This piece surrounds a pool robot's impeller and carries the turning outlet cap above it. Heights are from the pod's lid. The impeller, 56.4 mm across, turns at 3,500 rpm with its blades' middle at 13.8 mm; the shaft ends at 22.2 mm. The dome has a 63.6 mm hole and three bosses with 2.4 mm pilots, ending at 11.5 mm, on a radius of 39.5 mm. A ring round the hole, between radii of 31.9 and 33.7 mm, ends at 11.5 mm too and stands on this piece. The lid has six radial ribs, 2 mm wide and 3 mm high, one under each boss and one midway between. The cap's bush enters from below: flange 20.6 x 2.5 mm with its underside at 28.5 mm, body 17.9 mm across to 34 mm, 16.8 mm to 46 mm. At rest the cap sits on this piece at 47.5 mm, and a channel in it, between radii of 28.65 and 31.75 mm with its roof at 33.5 mm, must straddle the outlet's rim without touching. Lifting puts 70 N on the cap, 61 mm off the axis. Water enters from the sides, yet an adult's finger mustn't. 50,000 a year.

Lifting is the hard case: 70 N at 61 mm is 4.3 N m on the cap's bearing. Seven vanes, 2.2 mm thick and 10 mm high, tie the central stalk to the barrel and also take swirl out of the water. The worst vane carries about 52 N over 15.7 mm, or 22 MPa, which glass-filled PP bears in water.

The barrel is 58 mm inside, for a tip gap of about 0.9 mm. Its 2.3 mm wall ends 33 mm up, with about 0.5 mm to the cap's channel all round. The flange lies under the dome, so lifting presses it against the dome's ring. The pull lies outside that ring, though, and tips the piece about the ring's edge: 70 N x (61 - 33.7) / (39.5 + 33.7) puts about 26 N on the screw opposite, which 7 mm of thread in the dome's boss bears easily.

Eighteen bars hang from the flange to 0.5 mm above the lid. The gaps, under 9 mm wide, stop an adult's finger and let the water in. The shoulder for the bush faces down, so the pull seats it. The mould's halves meet under the flange outside and under the vanes inside.

The model, in CadQuery:

```python
"""Pump shroud. z = 0 is the pool's floor; the top of the pod's lid, from which the brief counts heights, is at z = 89."""

import math
import cadquery as cq

CLEAR = 3.2
THRUST_Z = 136.5
POD_TOP = 86
LID_T = 3
LID_TOP = POD_TOP + LID_T
SHROUD_R, SHROUD_WALL, SHROUD_Z, SHROUD_FLANGE_T, SHROUD_TOP = 29, 2.3, 98, 2.5, 122
VANES, VANE_Z, VANE_TOP, VANE_T = 7, 107.5, 117.5, 2.2  # carry the cap's bearing and take most of the swirl out, so that the cap gets 10 to 25 N mm in all
SHROUD_SCREW_R, SHROUD_SCREW_ANGLES, GUARD_R, GUARD_BARS = 39.5, (0, 120, 240), 32, 18
BUSH_D = 16.8
BUSH_FLANGE_D = 20.6
BUSH_Z = 117.5
BUSH_FLANGE_T = 2.5
BUSH_SEAT_D = 17.8
BUSH_SEAT_TOP = 123


def lean(height, draft):
    return abs(height) * math.tan(math.radians(draft))


def turned(*points):
    """An outline of r, z revolved about Z."""
    return cq.Workplane("XZ").polyline(points).close().revolve(360, (0, 0), (0, 1))


outer, flange, shoulder = SHROUD_R + SHROUD_WALL, SHROUD_Z + SHROUD_FLANGE_T, BUSH_Z + BUSH_FLANGE_T
stalk = BUSH_FLANGE_D / 2 + 0.5

wall = turned((SHROUD_R + 1, SHROUD_Z), (GUARD_R + 3, SHROUD_Z), (GUARD_R + 3, flange), (outer + 0.25, flange), (outer, SHROUD_TOP), (SHROUD_R + 0.15, SHROUD_TOP), (SHROUD_R, VANE_Z), (SHROUD_R + 0.2, SHROUD_Z + 0.8))

screws = len(SHROUD_SCREW_ANGLES)
lugs = (
    cq.Workplane("XY", origin=(0, 0, SHROUD_Z))
    .polarArray(SHROUD_SCREW_R - 2, 0, 360, screws)
    .slot2D(4 + 9, 9)
    .polarArray(SHROUD_SCREW_R, 0, 360, screws)
    .circle(CLEAR / 2)
    .extrude(SHROUD_FLANGE_T)
)

# finger guard
guard = (
    cq.Workplane("XY", origin=(0, 0, SHROUD_Z))
    .polarArray(GUARD_R, 180 / GUARD_BARS, 360, GUARD_BARS)
    .rect(3, 2)
    .extrude(LID_TOP + 0.5 - SHROUD_Z, taper=0.6)
)

vane_start, vane_end = stalk + 0.5, SHROUD_R + 1
vanes = (
    cq.Workplane("XY", origin=(0, 0, VANE_Z))
    .polarArray((vane_start + vane_end) / 2, 0, 360, VANES)
    .rect(vane_end - vane_start, VANE_T)
    .extrude(VANE_TOP - VANE_Z, taper=0.6)
)

# the bush's bore narrows toward the top
bore_r = (BUSH_D + 0.04) / 2
seat_top = BUSH_SEAT_TOP + 0.5
bearing = turned((stalk + 0.2, VANE_Z), (stalk + 2.5, VANE_Z), (stalk + 2.2, shoulder + 2), (BUSH_D / 2 + 2.7, shoulder + 4), (BUSH_D / 2 + 2.3, THRUST_Z),
                 (bore_r, THRUST_Z), (bore_r + lean(THRUST_Z - seat_top, 0.8), seat_top), (BUSH_SEAT_D / 2, seat_top), (BUSH_SEAT_D / 2, shoulder), (stalk, shoulder))

result = wall.union(lugs).union(guard).union(vanes).union(bearing)
```
